- Cover plate on the outside of a gripper finger. It spreads the clamping of the finger's two screws and gives learners' hands a smooth face.
- Datum: middle of the finger's top edge, on its flat outer face.
- Finger: outer face 36 wide and 22 tall.
- Screws: two M4 x 20 countersunk, heads 9 mm across, on the centre line 6 and 16 mm below the datum. The finger behind is 10 mm thick, and at least 5 mm of each screw must reach the jaw beyond it.
- Heads must not stand out of the face.
- It rides on a moving slide, so keep it light: under 20 g.
- Two per gripper, 400 a year.

A screw of 20 mm, less 10 for the finger and 5 for the jaw, leaves at most 5 mm for this plate. I take 4 mm. The countersink is 9.2 across and 2.35 deep, so the head sits just under the face with 1.65 mm of straight hole below it.

The plate matches the finger's width of 36 and is 32 tall, so it hangs 10 mm below the finger's block. It weighs about 12 g.

It is milled from 6061 flat bar with the countersunk face first, so both seats come from one clamping. Tumbling rounds the edges that hands can touch, and anodising follows.

The model, in FreeCAD:

```python
"""Apron. The brief's datum lies at (0, 31, 0); y points out of the finger's outer face, and z up."""

import FreeCAD as App
import Part
from FreeCAD import Vector

CLEARANCE = {2.5: 2.9, 3: 3.4, 4: 4.5, 5: 5.5, 6: 6.6}
COUNTERSINK = {4: 9.2, 6: 13.7}
FINGER_W = 36
FINGER_Y = 35
APRON_T = 4
APRON_H = 32
FINGER_BACK = FINGER_Y - APRON_T  # the apron is a plate under the same two screws
FINGER_SCREWS = [Vector(0, FINGER_Y, z) for z in (-6, -16)]
EY = Vector(0, 1, 0)


def countersunk(shape, m, through, point, normal):
    d = CLEARANCE[m]
    lead = (COUNTERSINK[m] - d) / 2
    shape = shape.cut(Part.makeCylinder(d / 2, through, point, -normal))
    return shape.cut(Part.makeCone(d / 2 + lead, d / 2, lead, point, -normal))


part = Part.makeBox(FINGER_W, APRON_T, APRON_H, Vector(-FINGER_W / 2, FINGER_BACK, -APRON_H))
for p in FINGER_SCREWS:
    part = countersunk(part, 4, APRON_T, p, EY)

result = part.removeSplitter()
Part.show(result)
```
